A breaker's user must be able to test its trip by pressing a small button with a screwdriver. Please design that button.

Depths are from the mounting panel, in mm; offsets are from the button's axis, positive to the right. The front surround has a 5.4 hole for it, with the surface sloping from 95.2 (left) to 94.4 and a retaining face behind it at 91.2. It should sit about flush. Inside, a trip lever waits at depth 74, reaching from 0.5 left to 10 right. A lever spring pushes the button back out.

A steel yoke swings behind the button, up to depth 85, and fills everything up to 1.9 right of the axis. The cover beside it can be slotted from 2.3 to 4.5 right at depths 76 to 82.5, open towards the yoke. From 4.8 right on, the front panel's back is at depth 89. A fixed post, 3.3 across and 7.1 right, ends at depth 83.4 and must stop the button after 3.6 of travel.

Allow for 20 N. Yearly need: 60,000.

The head must be on the axis, but the yoke blocks the way straight back. The stem therefore runs beside the axis, from 2.3 to 4.3 mm right, which leaves 0.4 mm to the yoke.

Its slot is open on the yoke's side, so the stem has a dovetail section, wider on the outside. It can slide but cannot fall inwards. The slot also resists the tilt of the offset push, but is not enough alone. The tilt is greatest at the stop, where the post's near edge carries the push: 20 N × about 5.5 mm = 110 N mm. With a section modulus of about 1.8 mm³, that is about 60 MPa in the stem, which is about where PC yields.

The 5 mm head is about flush: its top slopes like the surface and stands 0.5 mm proud of it, at 95.7 mm on the left and 94.9 mm on the right. A flange under it meets the retaining face at 91.2 mm and keeps the button captive. A side lug has its underside at 87 mm, so it lands on the post after 3.6 mm. The stem ends at 74 mm, on the lever.

The head needs this length to stay in its hole. If it ended at 94.7 mm, its top would be at 94.7 − 3.6 = 91.1 mm at the stop, 0.1 mm behind the retaining face. If it then leaned, it could catch behind the rim and hold the lever down. Even at 95.2 mm, flush on the left, only 0.4 mm would stay in the hole, less than the round of the edge and the lean take up. The push leans it to the left, away from the post. On that side 95.7 − 3.6 − 91.2 = 0.9 mm stays in the hole at the stop. The round of the edge, which takes about 0.35 mm there, and a dip of about 0.3 mm, from play and flex, leave about 0.25 mm of straight side for the rim to prop against the tilt: 110 N mm over the 15 mm to the slot's inner end is about 7 N, which leaves about 54 N mm, or 30 MPa, in the stem. That 0.25 mm is little, so the first mouldings must be pressed to the stop with 20 N to see that the head stays in its hole and comes back.

All this moulds as one piece in PC V0, parted under the flange and stepping down to the lug. No separate spring or clip is needed.

The model, in FreeCAD:

```python
"""Test button. The trip lever's spring returns it."""

import math

import FreeCAD as App
import Part
from FreeCAD import Vector

DRAFT = 0.5
PANEL_Z = 91
BUTTON, BUTTON_D, BUTTON_STROKE, BUTTON_LUG_Z = (16.3, 59.5), 5, 3.6, 87
HEAD_Z = (95.7, 94.9)  # left and right: 0.5 proud of the surround, so that the head stays in its hole when pressed
TRIP_AXIS = Vector(52.5, 71, 0)
LEVER_TIP, LEVER_TIP_R = Vector(BUTTON[1] - TRIP_AXIS.x, BUTTON_STROKE / 2, 0), 1.2


def inset(points, distance):
    """Moves the sides of a counterclockwise polygon inwards."""
    moved = []
    for i, p in enumerate(points):
        before = (p - points[i - 1]).normalize()
        after = (points[(i + 1) % len(points)] - p).normalize()
        n1, n2 = Vector(-before.y, before.x, 0), Vector(-after.y, after.x, 0)
        moved.append(p + (n1 + n2) * (distance / (1 + n1.dot(n2))))
    return moved


def drafted(points, start, end):
    """A moulded boss, which narrows towards its end."""
    narrowed = inset(points, abs(end - start) * math.tan(math.radians(DRAFT)))
    first = [p + Vector(0, 0, start) for p in points]
    last = [p + Vector(0, 0, end) for p in narrowed]
    outlines = [first, last[::-1]]
    for i in range(len(points)):
        outlines.append([first[i - 1], last[i - 1], last[i], first[i]])
    faces = [Part.Face(Part.makePolygon(o + o[:1])) for o in outlines]
    return Part.makeSolid(Part.makeShell(faces))


def button_stem():
    """Dovetail section of the button's stem, about the button's axis."""
    return [Vector(x, y, 0) for x, y in (
        (2.3, -1.2), (2.9, -1.2), (4.3, -2.2), (4.3, 2.2), (2.9, 1.2), (2.3, 1.2))]


height = HEAD_Z[0] + 0.5 - (PANEL_Z + 0.2)
button = Part.makeCone(BUTTON_D / 2, BUTTON_D / 2 - height * math.tan(math.radians(DRAFT)), height,
                       Vector(0, 0, PANEL_Z + 0.2))
# the top slopes like the surround
r, above = BUTTON_D / 2, HEAD_Z[0] + 1
waste = [Vector(x, -r, z) for x, z in ((-r, HEAD_Z[0]), (-r, above), (r, above), (r, HEAD_Z[1]))]
button = button.cut(Part.Face(Part.makePolygon(waste + waste[:1])).extrude(Vector(0, BUTTON_D, 0)))
button = button.makeFillet(0.3, [e for e in button.Edges if e.CenterOfMass.z > HEAD_Z[1]])

# flange, stem and stop lug
flange = Part.makeBox(4.3 + 2.8, BUTTON_D + 0.1, 1.3, Vector(-2.8, -BUTTON_D / 2 - 0.05, PANEL_Z - 1.1))
stem = drafted(button_stem(), PANEL_Z - 1.1, TRIP_AXIS.y + LEVER_TIP.y + LEVER_TIP_R)
lug = Part.makeBox(9.4 - 4, 2 * 1.9, 1.7, Vector(4, -1.9, BUTTON_LUG_Z))

result = button.fuse(flange).fuse(stem).fuse(lug).removeSplitter()
Part.show(result)
```
